Two hinged flaps under a pool cleaner act as relief valves, and each needs one torsion spring; one pattern should serve both, 80,000 a year.

The coil goes on a 6.3 mm post on the flap's pivot, with 6 mm between a shoulder and a 7.3 mm retaining head. One leg presses the back of the flap about 20 mm from the pivot. The other lies under a fixed seat, roughly 15 mm out on the front flap and 11 to 15 mm on the rear one, depending on its setting. With the flap hanging, the legs stand 31° apart. The flap should start to open at about 6 N mm and then folds 35°. On the rear flap the owner can move the seat, which slackens the spring by 20° or tightens it by 13°. It must stay free on the post throughout. Chlorinated or salted water, always wet.

Permanent chlorinated or salted water points to 316 wire, drawn hard and wound on a spring coiler.

A soft rate matters more than strength, because the flap should yield at a nearly constant suction. With 0.6 mm wire, a 7.4 mm mean coil and 5.4 turns, to which the bending of the two legs adds 0.5, the rate is Ed⁴/(64DN) = 0.154 N mm per degree. Wound with the program's 35° of preload it gives 5.4 N mm as the flap starts to open, a tenth under the 6 asked. The preload must be 39°, which gives 6.0 and leaves the fitted shape as drawn. At full fold the moment has nearly doubled, so the suction is nearly constant only over the first few degrees.

The program draws the spring as fitted, with the flap hanging. It must be coiled with its legs 31 + 39 = 70° apart, not the 31° drawn, or it has no preload.

The worst case is the tightest seat with the flap folded: 39 + 13 + 35 = 87°, or 13.4 N mm. Bending stress is then 32M/(πd³), about 630 MPa, which hard-drawn wire bears.

The coil is 6.8 mm inside, so it snaps over the 7.3 mm head and still runs free on the post when wound up. With a 0.15 mm gap between turns it is 4.7 mm long, inside the 6 mm. Both legs are straight, 20 mm, with no hooks to form.

The part in CadQuery (millimetres):

```python
"""Flap spring, drawn as fitted with the flap hanging: to be wound 39 degrees from its free shape, not the 35 of preload below."""

import cadquery as cq
from math import acos, asin, atan2, cos, degrees, hypot, radians, sin

FLAP_YS = (-86, 113)
FLAP_Z = 42
FLAP_WALL = 2.2
FLAP_SLANTS = (14, 44)
FLAP_ARCS = [[(4.5, 9.3), (18, 11.4), (41.5, 0)], [(4.5, 16.7), (19, 21.9), (43.3, 0)]]  # the blades, along and off the chord; the rear one turns up like a ski, above the belly
ADJUSTER = (100, 32)
CAM_D = 3.6
CAM_THROW = 4.5
CAM_ANGLE = 45
FLAP_SPRING = dict(wire=0.6, mean=7.4, turns=5, leg=20, preload=35)  # wound 39 degrees, the front flap opens at about 70 Pa, the rear one at about 45, 90 or 120; shut, they would make about 120


def polar(radius, angle, centre=(0, 0)):
    return centre[0] + radius * cos(radians(angle)), centre[1] + radius * sin(radians(angle))


def flap_blade(points):
    """Centre and radius of the blade's outer face, in the flap's y and z."""
    arc = cq.Edge.makeThreePointArc(*[cq.Vector(-s, n, 0) for s, n in points])
    centre = arc.arcCenter()
    return (centre.x, centre.y), arc.radius()


def cam_leg_angle(setting):
    """Of the rear flap spring's fixed leg, which lies under the adjuster's cam: 44, 64 and 77 degrees below the horizontal."""
    y, z = polar(CAM_THROW, CAM_ANGLE + setting, ADJUSTER)
    y, z, offset = FLAP_YS[1] - y, FLAP_Z - z, (FLAP_SPRING["mean"] + FLAP_SPRING["wire"] + CAM_D) / 2
    return -degrees(atan2(z, y) + asin(offset / hypot(y, z)))


def blade_leg_angle(rear):
    """Of the leg whose tip lies behind a flap's blade, inward of the vertical."""
    (y, z), radius = flap_blade(FLAP_ARCS[rear])
    r, leg = FLAP_SPRING["mean"] / 2, FLAP_SPRING["leg"]
    centre, tip, inside = hypot(y, z), hypot(leg, r), radius - FLAP_WALL - FLAP_SPRING["wire"] / 2
    return FLAP_SLANTS[rear] - degrees(atan2(z, -y) + acos((centre**2 + tip**2 - inside**2) / (2 * centre * tip)) - atan2(r, leg))


def flap_spring_angles():
    """As the rear spring sits at the middle setting; the front one is wound as far."""
    return cam_leg_angle(0), blade_leg_angle(1)


def spring_wrap(spring, angles):
    return 360 * spring["turns"] + 90 + angles[1] - angles[0]


def spring_pitch(spring):
    return spring["wire"] + 0.15


def spring_path(spring, angles):
    """Leg, coil and leg, about z from z = 0."""
    r, pitch = spring["mean"] / 2, spring_pitch(spring)
    helix = cq.Wire.makeHelix(pitch, pitch * spring_wrap(spring, angles) / 360, r)
    coil = helix.rotate(cq.Vector(0, 0, 0), cq.Vector(0, 0, 1), 90 + angles[0]).Edges()[0]
    start, end = coil.startPoint(), coil.endPoint()
    ways = [cq.Vector(t.x, t.y, 0).normalized() * spring["leg"] for t in (coil.tangentAt(0), coil.tangentAt(1))]
    return [cq.Edge.makeLine(start - ways[0], start), coil, cq.Edge.makeLine(end, end + ways[1])]


spring = FLAP_SPRING
angles = flap_spring_angles()

path = spring_path(spring, angles)
result = (
    cq.Workplane(cq.Plane(origin=path[0].startPoint(), normal=path[0].tangentAt(0)))
    .circle(spring["wire"] / 2)
    .sweep(cq.Wire.assembleEdges(path), transition="transformed")
)
```
